- Job: carries three small air units on the boom of a manipulator's gripper, which is turned upside down at every change of goods.
- Datum: top of the boom, first of two M6 threads on its centreline; x forward. The second thread is at x = 140. The boom is 30 mm wide.
- Tube connector, 44 x 44 mm, centred at (32, 42): M4 screws at (14.5, 24.5) and (49.5, 59.5).
- Selector valve, 76 x 30 mm, centred at (-4, -36): M4 screws at (-37.5, -46.5) and (29.5, -25.5).
- Ejector, lying along x at y = -35: M4 screws at (87, -12) and (157, -57).
- The screws reach up to 7 mm below the units.
- A joint with a 22 mm hexagon stands on the boom at x = 200. The fixed hub ends at x = -74.
- The units weigh 0.34 kg together. 100 a year.

This part is turned over by hand with the gripper, so it should be light. The units weigh little, and what sets the thickness is their screws. They reach 7 mm down, so an 8 mm plate holds them without letting the ends come through. In 6061-T6 that gives M4 threads up to 7 mm of engagement.

The plate is laser cut and needs no bends. Its main part runs from x = -45 to 184 and from y = -62 to 15. That puts metal under the valve's and the ejector's screws, and ends level with the boom's far edge. It stops about 3 mm short of the joint's hexagon. Only the tube connector sits on the other side, so a tab 56 mm wide reaches out to y = 68 for it.

Two 6.6 mm holes on the centreline take the M6 screws into the boom. Outer corners have a 5 mm radius, as the operator's hand turns the gripper close by.

The model, in CadQuery:

```python
"""Boom shelf. Here x is 300 more than in the brief: the first M6 thread lies at x = 300. The boom's top is z = 0."""

import cadquery as cq

# name: (w, h)
VALVES = {
    "Tube terminal": (44, 44),
    "Selector valve": (76, 30),
}
ON_BOOM = {"terminal": ("Tube terminal", 332, 42), "selector": ("Selector valve", 296, -36)}
BOOM_W = 30
BOOM_SHELF_T = 8
SHELF_SCREWS = (300, 440)
EJECTOR_AT = (432, -35)
EJECTOR_FEET = [(-45, 23), (25, -22)]


def valve_screws(name, x=0, y=0):
    """Two screws pass through opposite corners of the body."""
    w, h = VALVES[name]
    return [(x + s * (w / 2 - 4.5), y + s * (h / 2 - 4.5)) for s in (-1, 1)]


def ejector_screws():
    return [(EJECTOR_AT[0] + x, EJECTOR_AT[1] + y) for x, y in EJECTOR_FEET]


def make_boom_shelf():
    corners = [(255, -62), (484, -62), (484, BOOM_W / 2), (360, BOOM_W / 2), (360, 68), (304, 68), (304, BOOM_W / 2), (255, BOOM_W / 2)]
    small_screws = ejector_screws() + [at for valve in ON_BOOM.values() for at in valve_screws(*valve)]
    return (
        cq.Workplane("XY")
        .polyline(corners)
        .close()
        .extrude(BOOM_SHELF_T)
        .edges("|Z")
        .fillet(5)
        .faces(">Z")
        .workplane(origin=(0, 0, BOOM_SHELF_T))
        .pushPoints([(at, 0) for at in SHELF_SCREWS])
        .hole(6.6)
        .faces(">Z")
        .workplane(origin=(0, 0, BOOM_SHELF_T))
        .pushPoints(small_screws)
        .hole(4)
    )


result = make_boom_shelf()
```
